In the base of a robot, a cable chain lies in a circle round the vertical axis and rolls up on itself as the column turns. Its lower run needs a floor.

Datum: the vertical axis, with angles from the post at the rear.
- The floor rests on six lugs, each with an M5 thread 353 mm from the axis, at 27.6°, 102.6°, 177.6°, −174.4°, −99.4° and −24.4°.
- Inside is a pedestal, left as cast, of 228 mm radius that narrows upward, outside a shroud of 364 mm radius. The post begins 342 mm out and is 126 wide to either side.
- The chain's links run between 238 and 342 mm. Its fixed end stands at 60° on two M6 screws from above, 238 and 343 mm out.

The floor is lowered on from above, and its underside can't be reached afterwards. The chain and leads weigh a few kilograms. 400 a year.

A flat ring is enough, so I cut it by laser from 4 mm S235 and then drill, countersink and tap it. It reaches from 231 to 362 mm radius. That is 2 mm clear of the shroud, and it carries the full width of the chain. From the pedestal it is 3 mm clear. With only 1 mm, some floors would jam on it above their lugs, as a raw casting of this size can be 1 to 2 mm out on the radius. There are still 4 mm of sheet beside the inner M6 thread. A straight cut across the rim, 338 mm out and 259 mm long, lets it pass the post, with 4 mm or more to spare.

Nobody can hold a nut under it, so the chain's fixed end screws into M6 threads in the sheet itself. In 4 mm they have four turns, enough for a light plastic bracket.

The six M5 holes are countersunk. The chain's outer links pass about 5 mm from the heads, and flush screws leave nothing there for a link or a lead to catch on. Thinner sheet would leave too little under the countersinks and in the threads. Zinc plating protects it, as it lies out of sight for years.

The model, in build123d:

```python
"""Loop tray."""

import math
from collections import namedtuple
from functools import cache
from build123d import *

METRIC = {3: (0.5, 5.5, 2.5, 3.4), 4: (0.7, 7, 3, 4.5), 5: (0.8, 8.5, 4, 5.5), 6: (1, 10, 5, 6.6), 8: (1.25, 13, 6, 9),
          10: (1.5, 16, 8, 11), 12: (1.75, 18, 10, 13.5), 16: (2, 24, 14, 17.5), 20: (2.5, 30, 17, 22), 24: (3, 36, 19, 25)}
TAP_DRILL = {3: 2.5, 4: 3.3, 5: 4.2, 6: 5, 8: 6.8, 10: 8.5, 12: 10.2, 16: 14, 20: 17.5, 24: 21}
SUNK_HEAD = 2.24  # countersunk heads, in diameters
WAYS = {"+x": Vector(1, 0, 0), "-x": Vector(-1, 0, 0), "+y": Vector(0, 1, 0), "-y": Vector(0, -1, 0), "+z": Vector(0, 0, 1), "-z": Vector(0, 0, -1)}
Seat = namedtuple("Seat", "way floor top d centre lead island", defaults=((0, 0), 0, 0))
Holes = namedtuple("Holes", "way level points d depth kind", defaults=("drill",))
Slanted = namedtuple("Slanted", "holes plane")  # one hole, down the normal of a plane
Slots = namedtuple("Slots", "way level points width travel depth")  # milled, along the second coordinate


def polar(r, angle, centre=(0, 0)):
    return centre[0] + r * math.cos(math.radians(angle)), centre[1] + r * math.sin(math.radians(angle))


def spot(way, level, centre=(0, 0)):
    """The point at level along an axis; centre holds its other two coordinates, in the order x, y, z."""
    u, v = centre
    return {"x": Vector(level, u, v), "y": Vector(u, level, v), "z": Vector(u, v, level)}[way[-1]]


def facing(way, level=0, centre=(0, 0)):
    return Plane(origin=spot(way, level, centre), x_dir=(0, 1, 0) if way[-1] == "x" else (1, 0, 0), z_dir=WAYS[way])


def outline(points, way="+z", level=0, radius=0):
    """A flat face through points, square to an axis, with its corners rounded."""
    face = Face(Wire.make_polygon([spot(way, level, p) for p in points]))
    return face.fillet_2d(radius, face.vertices()) if radius else face


def chamfered(profile):
    """A closed half section (radius, z); a third number breaks that corner by so much."""
    points = []
    for before, here, after in zip([profile[-1], *profile], profile, [*profile[1:], profile[0]]):
        for other in (before, after) if len(here) > 2 else ():
            share = here[2] / math.dist(here[:2], other[:2])
            points.append((here[0] + (other[0] - here[0]) * share, here[1] + (other[1] - here[1]) * share))
        points += [here] if len(here) == 2 else []
    return points


def half_section(profile):
    return outline(chamfered(profile), "+y")


def spun(profile, plane=Plane.XY, radius=0):
    """The half section turned about the plane's normal; radius rounds its corners off the axis."""
    face = half_section(profile)
    face = face.fillet_2d(radius, [v for v in face.vertices() if v.X > 0.01]) if radius else face
    return Solid.revolve(face, 360, Axis.Z).moved(plane.location)


def drill_depth(holes):
    """Under a blind thread the drill goes two pitches deeper."""
    return holes.depth + 2 * METRIC[holes.d][0] if holes.kind == "tap" else holes.depth


def hole_tool(holes, plane):
    r, point = holes.d / 2, math.tan(math.radians(20))
    if holes.kind == "tap":
        core, deep = TAP_DRILL[holes.d] / 2, drill_depth(holes)
        low = [(r, -holes.depth), (core, -holes.depth), (core, -deep), (0, -deep - core * point)]
    else:
        low = [(r, -holes.depth), (0, -holes.depth - (0 if holes.kind == "flat" else r * point))]
    head = SUNK_HEAD * math.floor(holes.d) / 2 + 0.1
    return spun([(0, 0), *([(head, 0), (r, r - head)] if holes.kind == "sink" else [(r, 0)]), *low], plane)


def seat_tool(seat):
    r, high = seat.d / 2, abs(seat.top - seat.floor)
    mouth = [(r, high - seat.lead), (r + seat.lead, high)] if seat.lead else [(r, high)]
    return spun([(seat.island / 2, 0), (r, 0), *mouth, (seat.island / 2, high)], facing(seat.way, seat.floor, seat.centre))


def slot_tool(slots, at):
    r, half = slots.width / 2, slots.travel / 2
    rim = [edge for s in (1, -1) for edge in (Edge.make_line((s * r, -s * half), (s * r, s * half)), Edge.make_three_point_arc((s * r, s * half), (0, s * (half + r)), (-s * r, s * half)))]
    return Solid.extrude(Face(Wire(rim)), (0, 0, -slots.depth)).moved(facing(slots.way, slots.level, at).location)


def machine(*features):
    """Takes the seats, the slots, then the holes, out of the part that is being built."""
    seats = [seat_tool(cut) for cut in features if isinstance(cut, Seat)]
    holes = [hole_tool(cut, facing(cut.way, cut.level, p)) for cut in features if isinstance(cut, Holes) for p in cut.points]
    slanted = [hole_tool(cut.holes, cut.plane) for cut in features if isinstance(cut, Slanted)]
    slots = [slot_tool(cut, p) for cut in features if isinstance(cut, Slots) for p in cut.points]
    for tools in filter(None, (seats, slots, holes + slanted)):
        add(tools, mode=Mode.SUBTRACT, clean=False)


def clear(size):
    return METRIC[size][3]


def turned_by(points, angle, centre=(0, 0)):
    return [polar(math.hypot(u, v), math.degrees(math.atan2(v, u)) + angle, centre) for u, v in points]


POST_X = (342, 388)
POST_HALF = 128
SHROUD_MIDDLE = 101
SHROUD_SCREWS = (-75, 0, 75)
SHROUD_ANGLES = [side * SHROUD_MIDDLE + a for side in (1, -1) for a in SHROUD_SCREWS]
TRAY_T = 4
TRAY_R = (231, 362)  # 3 clear of the pedestal, which is left as cast
TRAY_SCREWS = [polar(353, a + 1.6) for a in SHROUD_ANGLES]
CHAIN_ENDS = (60, 55)
CHAIN_BANDS = (241, 339)
CHAIN_FOOT_SCREWS = [(CHAIN_BANDS[0] - 3, 0), (CHAIN_BANDS[1] + 4, 0)]


def flat_piece(blank, thickness, *cuts):
    with BuildPart() as piece:
        extrude(blank, thickness, dir=(0, 0, 1))
        machine(*cuts)
    return piece.part


TRAY_CUTS = [Holes("+z", TRAY_T, TRAY_SCREWS, clear(5), TRAY_T + 2, "sink"), Holes("+z", TRAY_T, turned_by(CHAIN_FOOT_SCREWS, CHAIN_ENDS[0]), 6, TRAY_T + 3, "tap through")]


@cache
def tray_blank():
    with BuildSketch() as blank:
        Circle(TRAY_R[1])
        Circle(TRAY_R[0], mode=Mode.SUBTRACT)
        with Locations((POST_X[0] - 4, 0)):
            Rectangle(50, 2 * POST_HALF + 20, align=(Align.MIN, Align.CENTER), mode=Mode.SUBTRACT)
    return blank.sketch


@cache
def make_loop_tray():
    return flat_piece(tray_blank(), TRAY_T, *TRAY_CUTS)


result = make_loop_tray()
```
